Deep inside a strain wave gear's flexing cup, this part clamps the cup's boss to the output and carries the inner end of the input shaft. With heights from the output face, the boss is 65.99 mm across and ends at 21.3, ten M3 screws on a 61 mm circle come through it and reach to 27, and five 3 mm pins, 18° from the screws on the same circle, stand out 1.5 mm. The shaft's 60 x 75 x 7 mm bearing starts at 29.5, level with the shaft's end, and pushes toward the output with 390 N; the cup's floor is at 19 and its bore is 84 mm, the wave bearing turns from 37, a 55 mm hole must stay free for cables, and the yearly need is 1,500.

Boss and bearing must share one axis, so the 66 mm socket and the 75 mm bearing seat are ground in one holding. Nothing rolls on this part directly, and plain C45 turned from tube does.

The ten threads run right through, and the screws engage 5.7 mm of them. Pockets of 3.2 mm, 2 mm deep, fit loosely over the pins and set the angle without disturbing the centring.

The outer bearing ring rests on a shoulder outside 72 mm diameter. Within that the face drops 0.5 mm to 29, so the turning shaft and inner ring never touch it. The 390 N presses on about 230 mm², or 1.7 MPa. An outside of 80 mm leaves the cup 2 mm to flex in, with a 2 mm bevel at its corner, and the end at 36 leaves 1 mm to the wave bearing.

CAD program (build123d, mm):

```python
"""Bearing holder. It sits over the flexspline's boss and clamps it, and carries the inner end of the input shaft."""

from math import radians, tan
from build123d import *

BORE = 55.1
EDGE = 0.3  # broken edges
CLAMP_Z = 21.3
BOSS_D = 66
BOSS_CIRCLE, BOSS_SCREWS, BOSS_SCREW = 61, 10, 3
DOWELS = 5
DOWEL_ANGLE = 180 / BOSS_SCREWS
DOWEL_ROOM_D, DOWEL_ROOM_DEPTH = 3.2, 2  # the dowels' ends clock the holder
HOLDER_FACE_Z = 29
HOLDER_D, HOLDER_BACK_Z, HOLDER_END_Z, HOLDER_BEVEL = 80, 20, 36, 2
HOLDER_SHOULDER_D = 72
REAR_D = 75
REAR_Z = 29.5
DRILL_POINT = 140
THREAD_MOUTH = 0.2  # a pin pocket's countersink is so much wider than the pocket


def half_section(*corners):
    """The sketch of a turned piece, from (diameter, z) corners."""
    with BuildSketch(Plane.XZ) as sketch:
        Polygon(*[(d / 2, z) for d, z in dict.fromkeys(corners)], align=None)
    return sketch.sketch


def rims(piece, *corners):
    """The circular edges round the axis at these (diameter, z) corners."""
    circles = piece.edges().filter_by(GeomType.CIRCLE)
    return [e for e in circles for d, z in corners if abs(2 * e.radius - d) < 1e-3 and (e.arc_center - Vector(0, 0, z)).length < 1e-3]


def blind_hole(d, depth, drill, drill_depth):
    """A blind hole from z = 0 down, with its countersink and the drill's point."""
    point = drill / 2 / tan(radians(DRILL_POINT / 2))
    with BuildPart() as hole:
        revolve(half_section((0, 0), (d + THREAD_MOUTH, 0), (d, -THREAD_MOUTH / 2), (d, -depth), (drill, -depth),
                             (drill, -drill_depth), (0, -drill_depth - point)), Axis.Z)
    return hole.part


def drilled_hole(d, depth):
    return blind_hole(d, depth, d, depth)


pin_hole = drilled_hole(DOWEL_ROOM_D, DOWEL_ROOM_DEPTH)
with BuildPart() as holder:
    revolve(half_section(
        (BORE, CLAMP_Z), (BOSS_D, CLAMP_Z), (BOSS_D, HOLDER_BACK_Z), (HOLDER_D, HOLDER_BACK_Z), (HOLDER_D, HOLDER_END_Z),
        (REAR_D, HOLDER_END_Z), (REAR_D, REAR_Z), (HOLDER_SHOULDER_D, REAR_Z), (HOLDER_SHOULDER_D, HOLDER_FACE_Z), (BORE, HOLDER_FACE_Z)), Axis.Z)
    chamfer(rims(holder, (HOLDER_D, HOLDER_BACK_Z)), HOLDER_BEVEL)
    chamfer(rims(holder, (BORE, CLAMP_Z), (BOSS_D, HOLDER_BACK_Z), (HOLDER_D, HOLDER_END_Z), (REAR_D, HOLDER_END_Z), (BORE, HOLDER_FACE_Z)), EDGE)
    with PolarLocations(BOSS_CIRCLE / 2, BOSS_SCREWS):
        Hole(BOSS_SCREW / 2)
    with Locations((0, 0, CLAMP_Z)), PolarLocations(BOSS_CIRCLE / 2, DOWELS, DOWEL_ANGLE):
        add(pin_hole, rotation=(180, 0, 0), mode=Mode.SUBTRACT)

result = holder.part
```
